The radio of an outdoor robot sits in a milled box that is open at the back. Design the plate that closes it.
- Box: 90 × 114 mm outside, with corners of radius 7.
- Four M3 threads, 78 × 102 mm apart and centred on the box.
- A foam seal lies in a step, 2 mm wide, round the 80 × 104 mm opening, whose corners have a radius of 14. The threads lie outside that step. It stands 0.65 mm proud when free and pushes back with about 0.2 N per mm of its length when closed.
- The plate must press the foam evenly and seat on the metal rim outside it.
- It may not overhang the box, because hands and cables pass close by.
- IP65, −20 to 60 °C; 60 a year.

With only four screws, the plate's stiffness between them decides the seal. The long side spans 102 mm. Taking a strip 20 mm wide along that edge, a 3 mm plate bows by 5 × 0.2 × 102⁴ / (384 × 70,000 × 45) = 0.09 mm under the foam. That is small beside the 0.65 mm squeeze. A 2 mm plate would bow 0.3 mm and give away nearly half of it, so I take 3.

The outline repeats the box, 90 × 114 mm with corners of radius 7, so nothing sticks out. Four 3.4 mm holes take the screws. A flat blank laser cut from 5052-H32 needs no machining on its sealing face. It is tumbled to take off the sharp edges, and then painted.

CAD program (build123d, mm):

```python
"""Radio lid, drawn where it sits on the robot: x is forward, y left and z up. Its face at x = -464 closes the box."""

import math
from functools import cache
from build123d import *

CLEAR = {3: 3.4, 4: 4.5, 5: 5.5, 6: 6.6, 8: 9, 10: 11}
RADIO = (-142, -52, 253, 367)
RADIO_X = (-464, -388)
RADIO_LID_SCREWS = [(y, z) for y in (-136, -58) for z in (259, 361)]
WAY = {"x": Vector(1, 0, 0), "y": Vector(0, 1, 0), "z": Vector(0, 0, 1)}


def point(axis, at, spot):
    """The point at that place along the axis, with spot as its other two coordinates."""
    u, v = spot[:2]
    return Vector({"x": (at, u, v), "y": (u, at, v), "z": (u, v, at)}[axis])


def along(origin, z, x=None):
    """A place whose z, and if given whose x, point those ways."""
    z = Vector(z)
    return Location(Plane(origin, x_dir=x or ((0, 1, 0) if abs(z.X) > 0.5 else (1, 0, 0)), z_dir=z))


def outline(points, r=0):
    """A polygon with rounded corners."""
    corners, ends = [Vector(*p[:2]) for p in points], []
    with BuildSketch(mode=Mode.PRIVATE) as sketch:
        with BuildLine():
            for k, corner in enumerate(corners):
                radius = points[k][2] if len(points[k]) > 2 else r
                back, on = (corners[k - 1] - corner).normalized(), (corners[(k + 1) % len(corners)] - corner).normalized()
                half = math.acos(back.dot(on)) / 2
                ends.append([corner + way * radius / math.tan(half) for way in (back, on)])
                if radius:
                    ThreePointArc(ends[k][0], corner + (back + on).normalized() * (radius / math.sin(half) - radius), ends[k][1])
            for k in range(len(ends)):
                if (ends[k - 1][1] - ends[k][0]).length > 1e-6:
                    Line(ends[k - 1][1], ends[k][0])
        make_face()
    return sketch.sketch


def oblong(u0, u1, v0, v1, r=0, grow=0):
    return outline([(u0 - grow, v0 - grow), (u1 + grow, v0 - grow), (u1 + grow, v1 + grow), (u0 - grow, v1 + grow)], r)


def pad(sketches, axis, a, b, mode=Mode.ADD):
    """Extrudes sketches along an axis, from a to b."""
    plane = {"x": Plane.YZ.offset(a), "y": Plane.XZ.offset(-a), "z": Plane.XY.offset(a)}[axis]
    faces = [plane * f for s in (sketches if isinstance(sketches, list) else [sketches]) for f in s.faces()]
    extrude(faces, amount=abs(b - a), dir=WAY[axis] * math.copysign(1, b - a), mode=mode)


def turned(profile, mode=Mode.ADD):
    """Revolves (diameter, z) points about z; a third number is a chamfer on that corner."""
    corners, points = [Vector(p[0] / 2, p[1]) for p in profile], []
    for k, corner in enumerate(corners):
        beside = (corners[k - 1], corners[(k + 1) % len(corners)])
        points += [corner + (other - corner).normalized() * profile[k][2] for other in beside] if len(profile[k]) > 2 else [corner]
    return revolve(Plane.XZ * outline([(p.X, p.Y) for p in points]), Axis.Z, mode=mode)


def sink(profile, axis, a, b, spots):
    """Holes of a turned profile, whose depths count from the mouth at a toward b."""
    tool = turned([(0, 0), *profile, (0, profile[-1][1])], Mode.PRIVATE)
    add([along(point(axis, a, spot), WAY[axis] * math.copysign(1, b - a)) * tool.solid() for spot in spots], mode=Mode.SUBTRACT)


def holes(d, axis, a, b, spots=((0, 0),)):
    sink([(d, 0), (d, abs(b - a))], axis, a, b, spots)


@cache
def make_radio_lid():
    with BuildPart() as p:
        pad(oblong(*RADIO, 7), "x", RADIO_X[0] - 3, RADIO_X[0])
        holes(CLEAR[3], "x", RADIO_X[0] - 3, RADIO_X[0], RADIO_LID_SCREWS)
    return p.part


result = make_radio_lid()
```
